The front wheels of a toddler's toy are hollow drums that idle together with their common axle. Their open inner sides need closing, so that no finger or crumb gets in. Two per toy make 200,000 a year.

Measured along the axle from the toy's middle plane:
- drum: ABS, 35 mm across, with a 1.7 mm wall; its open end is at 34 mm, and the joint is permanent;
- hub inside the drum: begins at 33.4 mm and is pressed on the axle;
- axle: 3 mm, running through; only the wheels keep it from sliding sideways, so a pull of 70 N on one wheel draws the other wheel's cap against its arch;
- wheel arch: its floor is at 30 mm, and the wheel must not rub on it.

The edge that faces the arch can be touched and should be well rounded. The outside should carry on the drum's shape.

This cap is a thin dish. Its face is 1.6 mm thick and lies at 31 mm before welding and at 31.3 mm after, which leaves 1.3 mm to the arch while the axle is in the middle. The outside continues the drum at 35 mm, and the edge toward the arch is rounded 2.2 mm.

With a flat face the axle could slide by those 1.3 mm, and then the whole face would rub on the arch. So a ring round the axle's hole, 6 mm across and 0.5 mm high, stands toward the arch and stops the axle after 0.8 mm. Only this ring can touch, close to the axle where it drags little, and the rest of the face stays 0.5 mm clear. The welding tool is recessed for the ring, so that it presses on the rim.

A pull of 70 N on the other wheel presses this ring on the arch. Taken as an ABS disc (2,200 MPa) of 14.6 mm radius, held at its edge, the face gives 0.2 mm under about 40 N. That makes some 30 MPa at the edge of the hole, and ABS yields at about 40 MPa. The cap then lands on the drum's hub, which takes the rest. Outside the ring, the face is still 0.3 mm clear of the arch.

I mould it in the drum's ABS so that the two can be welded ultrasonically. A spigot, 15.75 mm in radius, centres it in the drum, and a ridge 0.3 mm high melts on the end of the drum's wall. The back is hollowed out inside the spigot, which saves material. The rim is still about 2.5 mm at its thickest, beside the face's 1.6 mm, so it may sink a little.

The middle has a 3.12 mm hole for the axle, with a slightly raised ring round it on the back too. This second ring ends 0.5 mm short of the drum's hub. The weld closes by 0.3 mm, so 0.2 mm remains and the hub can't hold the joint open.

The mould parts at the rim, and the gate is there too.

The model, in CadQuery:

```python
"""Front cap."""

import cadquery as cq

WELD_H, WELD_FOOT, WELD_TIP = 0.3, 0.5, 0.1  # the ridge of an ultrasonic weld; each joint stands as it does before the horn closes it by WELD_H
WHEEL_D = 35
AXLE_D = 3
FRONT_Y = (31, 54)
WHEEL_WALL = 1.7
RUN_BORE = AXLE_D + 0.12
FRONT_HUB_Y = 33.4
STOP_D, STOP_H = 6, 0.5  # the ring round the axle's hole that alone can touch the arch


def turned(points):
    """A half section of (radius, z) points, revolved about z."""
    return cq.Workplane("XZ").polyline(points).close().revolve(360, (0, 0, 0), (0, 1, 0))


def weld_ring(r, foot):
    """The weld's ridge on a round rim."""
    return turned([(r - WELD_FOOT / 2, foot), (r + WELD_FOOT / 2, foot), (r + WELD_TIP / 2, foot + WELD_H), (r - WELD_TIP / 2, foot + WELD_H)])


face = FRONT_Y[0]
r = WHEEL_D / 2
mouth = FRONT_Y[0] + 3
inside = WHEEL_D / 2 - WHEEL_WALL
hub = FRONT_HUB_Y - WELD_H - 0.2
edge = 2.2

hole, rim = RUN_BORE / 2, mouth - WELD_H
front = [(hole, face - STOP_H), (STOP_D / 2 - 0.1, face - STOP_H), (STOP_D / 2, face)]
back = [(inside - 1.1, rim + 1.5), (inside - 1.2, face + 1.6), (hole + 1.5, face + 1.6)]
cap = (
    turned([*front, (r - 0.1, face), (r, rim), (inside - 0.05, rim), (inside - 0.07, rim + 1.2), (inside - 0.35, rim + 1.5), *back, (hole + 1.4, hub), (hole, hub)])
    .edges("%CIRCLE")
    .filter(lambda e: abs(e.radius() - (r - 0.1)) < 0.01)
    .fillet(edge)
    .union(weld_ring(inside + WHEEL_WALL / 2, rim))
)

result = cap
```
